- Job: hinge pin of a drone's folding arm, turned by hand a few times a day and loaded throughout each flight.
- Bracket: two cheeks, each 6.5 mm thick, 50 mm over their outsides, with reamed 10 mm holes.
- Arm: two ears, each 5.35 mm thick, lie between the cheeks. A 2 mm washer and 0.15 mm of play separate ear and cheek on each side.
- A loose cable roller turns on the middle of the pin.
- Load at full thrust: 8.2 kN across the pin, shared by both sides.
- The pin must not creep out, yet must come out for service from one side.
- Rain, dust and fertiliser reach it.

Four go into each drone, 800 a year.

Bending decides the material. Each side carries 4.1 kN, and cheek and ear are 8.1 mm apart from middle to middle. That gives 33 N m, or about 350 MPa where the pin is hollow for its end screw. Soft stainless steel would yield, so the pin is 420, turned from bar, hardened, ground and passivated.

The shank is 9.96 mm, a running fit in the reamed holes. A 15 mm head, 2 mm thick, stops it on one cheek. A neck of 9.4 mm under the head, 1 mm long, lets the grinding wheel run out.

The shank is 50 mm long and ends flush with the far cheek. There an M5 thread, 10 mm deep, takes a screw and a large washer. The hole passes the first shear plane, where 4,100 N on 58 mm² is still only 70 MPa.

The shank runs free, so under a plain round head the pin would spin along with its end screw. Two flats on the head, 13 mm apart, let a spanner hold it. They are milled before hardening, and leave the head 1.5 mm wider than its hole on each side.

The part in CadQuery (millimetres):

```python
"""Pivot pin."""

import math
import cadquery as cq


def tan(degrees):
    return math.tan(math.radians(degrees))


PITCH = {3: 0.5, 4: 0.7, 5: 0.8, 8: 1.25}
TAP_DRILL = {3: 2.5, 4: 3.3, 5: 4.2}
EDGE_BREAK = 0.4  # chamfer on turned ends
ROOT_W = 50
PIVOT_D, PIVOT_PLAY, PIVOT_HEAD_D, PIVOT_HEAD, PIVOT_THREAD = 10, 0.04, 15, 2, 10
NECK_D, PIVOT_NECK = 9.4, 1  # grinding relief under the pivot's head
PIVOT_FLATS = 13  # across the head: a spanner holds the pin while its end screw is turned


def tapped(at, size, depth):
    """A blind tapped hole, with the drill's run-out and point."""
    r, drilled = TAP_DRILL[size] / 2, depth + 3 * PITCH[size]
    return (
        cq.Workplane("XZ", origin=at)
        .polyline([(0, 0), (size / 2, 0), (size / 2, depth), (r, depth), (r, drilled), (0, drilled + r / tan(59))])
        .close()
        .revolve(360, (0, 0, 0), (0, 1, 0))
    )


pin = (
    cq.Workplane("XY")
    .circle(PIVOT_HEAD_D / 2)
    .extrude(PIVOT_HEAD)
    .faces("<Z")
    .workplane()
    .circle(NECK_D / 2)
    .extrude(PIVOT_NECK)
    .faces("<Z")
    .workplane()
    .circle((PIVOT_D - PIVOT_PLAY) / 2)
    .extrude(ROOT_W - PIVOT_NECK)
    .faces("<Z or >Z")
    .edges()
    .chamfer(EDGE_BREAK)
)
# flats on the head; the shank is thinner
pin = pin.intersect(cq.Workplane("XY").box(PIVOT_HEAD_D + 1, PIVOT_FLATS, 2 * ROOT_W + 1))
pin = pin.cut(tapped((0, 0, -ROOT_W), 5, PIVOT_THREAD))

result = pin
```
